- Cools a 48 V to 12 V converter module that gives off 25 W. There are two modules in each server node.
- The module's flat top is 37 mm wide and 58 mm long; the sink may not overhang it.
- Air flows along the 58 mm side at about 3 m/s. It has already passed the processor and may reach 55 °C.
- Keep the sink's base within 35 K of that air.
- Free height above the module: 70 mm.
- No screw holes in the module's top.
- 4,000 a year.

Air in one direction along a rectangular module suggests a straight-finned profile: aluminium 6063-T6, extruded and sawn to 58 mm. At 4,000 a year the extrusion die is paid for, and no machining follows.

The base is 3 mm thick and 37 mm wide. Seven fins of 1.5 mm stand on it, with gaps of 4.4 mm, and the whole is 42 mm high. The gaps are about nine times as deep as wide, which a die can still manage.

The fins have 7 × 2 × 39 × 58 mm ≈ 0.032 m². With an assumed 35 W/m²K, 25 W raises them about 23 K above the air, inside the 35 K allowed, so I leave the remaining height unused. The film coefficient is a guess for this gap and speed and has to be tested. Thermal adhesive holds the sink, since the module offers no screws.

The part in CadQuery (millimetres):

```python
"""Converter sink."""

import cadquery as cq

CONVERTER = (37, 58, 8)
CONVERTER_SINK_H = 42

high = CONVERTER_SINK_H

(w, length, _), fin, fins = CONVERTER, 1.5, 7

sink = cq.Workplane("XY").box(w, length, 3, centered=(True, True, False))
sink = sink.union(
    cq.Workplane("XY")
    .rarray((w - fin) / (fins - 1), 1, fins, 1)
    .rect(fin, length)
    .extrude(high)
)

result = sink
```
